The focus of a bench microscope must stay where it is left, yet slip when somebody turns the coarse knob. One of these parts on each face of the knob's plate makes the friction.

- The plate is anodised aluminium and turns about a fixed 15.96 mm brass journal. Measured outward from its inner face, it fills 0 to 3.5 mm.
- At 4 mm stands a fixed brass nut, 20 mm across.
- At -0.5 mm stands a hardened steel washer, 17 × 30 mm. It does not turn, and a spring presses it toward the plate with 55 N.
- On the outer side, a gear hub on the plate comes within 10.7 mm of the axis.

The objectives' weight pulls with 75 N mm. Hold about 200 N mm, and let the plate start without a jerk. Rooms: 10 to 40 °C. We need 6,000 a year.

Two faces share the holding torque, so the ring's mean radius and its friction decide it. At a friction of 0.2, still to be tested, 2 × 55 N × 0.2 × 9 mm gives 198 N mm, which is 2.6 times the pull of the weight.

Acetal slides on anodised aluminium, brass and steel with little difference between resting and moving friction, so the knob starts smoothly.

The ring is 20 mm outside, like the nut that backs it, and so stays 0.7 mm clear of the gear hub. Its 16.2 mm bore has 0.24 mm of play on the journal, which centres it without gripping. Against the steel washer it bears between 17 and 20 mm: 55 N / 87 mm² = 0.6 MPa, which is little for acetal.

It is 0.5 mm thick to fill the gap. Foil of that thickness is laser-cut, so the two faces that matter need no machining.

The model, in FreeCAD:

```python
"""Friction washer. z = 0 is its own face, not the inner face of the plate."""

import FreeCAD as App
import Part
from FreeCAD import Vector

outside = Part.makeCylinder(20 / 2, 0.5)
inside = Part.makeCylinder(16.2 / 2, 2.5, Vector(0, 0, -1))

result = outside.cut(inside)
Part.show(result)
```
